At the end of a clamp cylinder's rod, a small block must push two pairs of toggle links at once. Please design that block.

Datum: the rod's axis and the shoulder where the rod, 20 mm thick with 17 mm spanner flats, steps down to its M16 thread. The thread is 32 mm long, and a thin nut 8 mm high closes it from below. The link pins lie square to the rod, 22 mm either side of it and 11.9 mm below the shoulder. They turn in pressed-in bronze bushes, 12 mm bore, 16 mm outside and 20 mm long. The links pass on both sides of the block, with faces 26 mm apart, and need 0.3 mm of play.

The rod pushes with 1.87 kN. Near the end of the stroke each pair of links presses back with 3.7 kN, almost level. The clamp closes about every 40 s. Yearly need: 20, two per machine.

The rod's thread sets the height: 32 mm less an 8 mm nut leaves 24, so the block is 23.8 mm high and the nut still gets its full thread. The links set the width at 25.4 mm. A C45 bar of that section is sawn to 76 mm, which leaves 8 mm of steel outside each bush.

The rod passes through a drilled 16.5 mm hole and bears on the top with its shoulder, at about 24 N/mm². The two 16 mm cross bores are reamed for the bushes. Between them and the rod's hole 5.75 mm of wall remains.

The weakest section is through the rod's hole, with 8.9 x 23.8 = 212 mm² left. The links squeeze it with 3.6 kN, or 17 N/mm², and the rod bends it with 0.935 kN x 22 mm, another 25. C45 is well above that. The bushes see 3.7 kN ÷ (12 x 20) = 15 N/mm².

The model, in OpenSCAD:

```openscad
// Crosshead. The origin is the block's middle, on the rod's axis and 11.9 mm below its shoulder; Z points up the rod.

$fn = 96;

eps = 0.01;

SIDES = [-1, 1];
CROSSHEAD_W = 25.4;
CROSSHEAD_H = 23.8;
CROSSHEAD_L = 76;
CROSSHEAD_PIN = 22;
CROSSHEAD_BORE = 16.5;
LINK_BUSH_D = 16;

difference() {
    cube([CROSSHEAD_L, CROSSHEAD_W, CROSSHEAD_H], center = true);

    cylinder(d = CROSSHEAD_BORE, h = CROSSHEAD_H + 2 * eps, center = true);

    for (side = SIDES)
        translate([side * CROSSHEAD_PIN, 0, 0])
            rotate([90, 0, 0])
                cylinder(d = LINK_BUSH_D, h = CROSSHEAD_W + 2 * eps, center = true);
}
```
